We need 1.6 million contacts a year, each joining one fuse blade to one wire at 30 A. One piece must also serve the opposite blade, turned half round. Datum: panel z 0; y outward from the box's centre; x 0 at the blade's centre; mm.

- Blade: 0.66 thick, 5.2 wide, centred at y 4.65, end at z 14.35; fuse body from z 20.7. It pushes down with 20 N.
- Wire: female connector, 80 N on or off. Tab to ISO 8092-1, 6.3 x 0.8, on edge at x 2, z 6.8; tip y 22.5, 1.7 hole 4.2 back.
- Plastic cell, entered from below: round seat, radius 2.45 about (0, 3.2); sides x ±2.45; catches under z 4, y 4 to 7; outward stops at y 8.65 (x -2, below z 8) and y 11.9 (x 2, z 11 to 13); tab slot y 12 to 13.5, up to z 11.

Warm and damp.

Phosphor bronze both conducts and stays springy, and tin guards it against damp. At 1.6 million a year it is stamped complete in a progressive die. The tab sets the strip at 0.8 mm throughout.

The body is a U on edge with a 1.6 mm inside bend radius, twice the strip. Its back fits the round seat and takes the connector's push; a heel at y 8.6 and a lug at y 11.8 take the pull.

A leaf 3.6 mm wide rises from each side. The two meet at z 18, well above the blade's end, and flare to guide it in. The flat lower edges at z 4 rest on the catches right below the leaves, so the 20 N goes straight down.

One side runs on as the tab, which puts it at x 2 without another bend and lets the piece work turned half round. The narrowest section with the full current is 4.2 x 0.8 = 3.4 mm², about 9 A/mm².

The model, in CadQuery:

```python
"""Terminal."""

import cadquery as cq
from math import asin, atan2, cos, degrees, hypot, radians, sin, tan

DRAFT = 0.5
WALL = 1.5
BODY_W = 27
CELL_PLAY = 0.05  # at a terminal's back, heel and lug
SLOT_Z = 11
STRIP_T, BEND_R, OUTLINE_R = 0.8, 1.6, 0.4
U_Y, FOOT_Z, U_Z, HEEL_Y = 3.2, 4, 8.2, 8.6  # the body is a channel that stands on edge
LEAF_Y, LEAF_W, FLARE, FLARE_TIP = 5.5, 3.6, 50, 0.9
KNEE_Z = 9.6
CONTACT_Z = 18
SLIT = 0.02  # the leaves are drawn as they sit; each is bent 0.6 degrees further, so that they meet and press with the force given below
SLIT_X = 0.15  # the heel's leaf gives more than the tab's, so that a blade stands in the middle
LUG_Z, LUG_LAND, CORNER = 13.4, 1.2, 0.6  # lug and heel take the pull of a wire
TAB_W, TAB_L, TAB_CHAMFER, BEVEL_L, BEVEL = 6.3, 8, 0.9, 0.8, 10  # flat tab 6.3 x 0.8 to ISO 8092-1
TAB_Z, TAB_HOLE_D, TAB_HOLE_BACK, OVER_TABS = 6.8, 1.7, 4.2, 45
ROOT_H, NOTCH_L, NOTCH_DEEP = 8, 0.7, 0.4
FLUTE_Y, FLUTE_L, FLUTE_W, FLUTE_DEEP = 14.6, 4, 1, 0.2
SLOPE = tan(radians(DRAFT))
SIDES = (1, -1)
MID_R = BEND_R + STRIP_T / 2  # also how far a tab lies off its clip's centre
OUTER_R = BEND_R + STRIP_T
CELL_Y, TAB_TIP = BODY_W / 2 - WALL, OVER_TABS / 2


def leaf(side):
    """A leaf from its knee to its flare's tip; side is 1 for the tab's and -1 for the heel's."""
    across, up = side * SLIT_X + (SLIT + STRIP_T) / 2 + MID_R, CONTACT_Z - KNEE_Z
    lean = degrees(asin(2 * MID_R / hypot(across, up)) - atan2(across, up))

    def knee(r, angle):
        a = radians(angle)
        return side * r * cos(a), KNEE_Z + r * sin(a)

    def flare(r, angle, tip=0):
        a = radians(angle)
        return side * (across - r * cos(a) - tip * sin(a)), CONTACT_Z - r * sin(a) + tip * cos(a)

    middle = (lean - FLARE) / 2
    return (
        cq.Workplane("XZ", origin=(0, LEAF_Y, 0))
        .moveTo(*knee(OUTER_R, 0))
        .threePointArc(knee(OUTER_R, lean / 2), knee(OUTER_R, lean))
        .lineTo(*flare(BEND_R, lean))
        .threePointArc(flare(BEND_R, middle), flare(BEND_R, -FLARE))
        .lineTo(*flare(BEND_R, -FLARE, FLARE_TIP))
        .lineTo(*flare(OUTER_R, -FLARE, FLARE_TIP))
        .lineTo(*flare(OUTER_R, -FLARE))
        .threePointArc(flare(OUTER_R, middle), flare(OUTER_R, lean))
        .lineTo(*knee(BEND_R, lean))
        .threePointArc(knee(BEND_R, lean / 2), knee(BEND_R, 0))
        .close()
        .extrude(LEAF_W / 2, both=True)
    )


def side_outline(side, leaf_z):
    """Lower and upper edge of one side from the U outward, as (distance out, height), with its leaf leaf_z high."""
    near, far = LEAF_Y - LEAF_W / 2, LEAF_Y + LEAF_W / 2
    prong = [(near, U_Z), (near, leaf_z), (far, leaf_z), (far, U_Z)]
    if side < 0:
        return [(HEEL_Y, FOOT_Z)], prong + [(HEEL_Y - CORNER, U_Z), (HEEL_Y, U_Z - CORNER)]
    neck, wall = TAB_TIP - TAB_L, CELL_Y - LUG_Z * SLOPE - CELL_PLAY
    step = [(far, FOOT_Z), (HEEL_Y, TAB_Z - ROOT_H / 2)]
    lug = [(HEEL_Y, U_Z), (HEEL_Y, LUG_Z), (wall - CORNER, LUG_Z), (wall, LUG_Z - CORNER), (wall, LUG_Z - CORNER - LUG_LAND),
           (wall - CORNER, TAB_Z + ROOT_H / 2)]
    tab = [(neck - NOTCH_L, ROOT_H / 2), (neck, TAB_W / 2 - NOTCH_DEEP), (neck + NOTCH_L, TAB_W / 2),
           (TAB_TIP - TAB_CHAMFER, TAB_W / 2), (TAB_TIP, TAB_W / 2 - TAB_CHAMFER)]
    return step + [(y, TAB_Z - h) for y, h in tab], prong + lug + [(y, TAB_Z + h) for y, h in tab]


# The U, which is the terminal's back
terminal = (
    cq.Workplane("XY", origin=(0, 0, FOOT_Z))
    .moveTo(-OUTER_R, U_Y)
    .threePointArc((0, U_Y - OUTER_R), (OUTER_R, U_Y))
    .lineTo(BEND_R, U_Y)
    .threePointArc((0, U_Y - BEND_R), (-BEND_R, U_Y))
    .close()
    .extrude(U_Z - FOOT_Z)
)

# The U's two sides, each with a leaf; the leaves press a fuse's blade with about 10 N
for side in SIDES:
    lower, upper = side_outline(side, KNEE_Z)
    plate = (
        cq.Workplane("YZ", origin=(side * MID_R, 0, 0))
        .polyline([(U_Y, FOOT_Z), *lower, *upper[::-1], (U_Y, U_Z)])
        .close()
        .extrude(STRIP_T / 2, both=True)
        .edges("|X and (not <Y) and (not >Y)")
        .filter(lambda e: abs(e.Center().z - KNEE_Z) > 0.01)
        .fillet(OUTLINE_R)
    )
    terminal = terminal.union(plate).union(leaf(side))

# The tab's bevelled nose, its detent hole and its flute
bevel = [(BEND_R, TAB_TIP - BEVEL_L), (BEND_R + BEVEL_L * tan(radians(BEVEL)), TAB_TIP), (BEND_R, TAB_TIP)]
nose = (
    cq.Workplane("XY")
    .polyline(bevel)
    .close()
    .polyline([(2 * MID_R - x, y) for x, y in bevel[::-1]])
    .close()
    .extrude(SLOT_Z)
)
face = cq.Workplane("YZ", origin=(BEND_R, 0, 0))
hole = face.center(TAB_TIP - TAB_HOLE_BACK, TAB_Z).circle(TAB_HOLE_D / 2).extrude(STRIP_T)
flute = face.center(FLUTE_Y, TAB_Z).slot2D(FLUTE_L, FLUTE_W).extrude(FLUTE_DEEP)

result = terminal.cut(nose).cut(hole).cut(flute)
```
